This is the bottom plate of a small desktop launcher for table tennis balls, built by pupils from a kit. It ties the four legs together and carries the battery box. Datum: the plate's centre, x along the throw (front is negative), y across.

- Legs: feet with M3 studs 8 mm long come from below at x ±15.5, y ±50.5 and screw into posts above, which need at least 5 mm of thread.
- Battery box: 120 g with cells, held by a foam pad 20 mm (x) by 30 mm (y) at the centre.
- The box's screw at x -33.5, y 0 is undone from below. Keep everything forward of x -28 open.
- Sag under the box: less than 0.5 mm.
- Width: up to 130 mm.
- Indoor use, handled by children: no sharp corners.
- 3,000 a year.

The job is a flat plate with four holes, so I cut it from 2 mm acrylic sheet by laser, with no tool to pay for. The studs keep 6 mm in the posts.

The plate is 115 x 45 mm, which puts each hole's centre 7 mm from both edges. Its front edge at x -22.5 leaves the battery screw open to a driver. Corners are rounded to 6 mm.

The weight of whatever stands on the posts goes straight down the legs, so the plate itself carries only the box. With 1.2 N in the middle of a 101 mm span, the stress is 1.2 × 101 / 4 / 30 = 1 MPa, and the sag about 0.3 mm. Thicker sheet isn't needed.

The holes are 3.2 mm, clear of the M3 studs, so the legs go in without forcing the acrylic.

CAD program (FreeCAD, mm):

```python
"""Lower deck."""

import FreeCAD as App
import Part
from FreeCAD import Vector

SHEET = 2
DECK_L, DECK_W, CORNER_R = 45, 115, 6
POST_X, POST_Y = DECK_L / 2 - 7, DECK_W / 2 - 7
M3_CLEAR = 3.2
POSTS = [(a * POST_X, b * POST_Y) for a in (-1, 1) for b in (-1, 1)]

deck = Part.makeBox(DECK_L, DECK_W, SHEET, Vector(-DECK_L / 2, -DECK_W / 2, 0))
corners = [e for e in deck.Edges if e.BoundBox.ZLength > SHEET / 2]
deck = deck.makeFillet(CORNER_R, corners)

holes = [Part.makeCylinder(M3_CLEAR / 2, SHEET + 2, Vector(x, y, -1)) for x, y in POSTS]
deck = deck.cut(holes)

result = deck
Part.show(result)
```
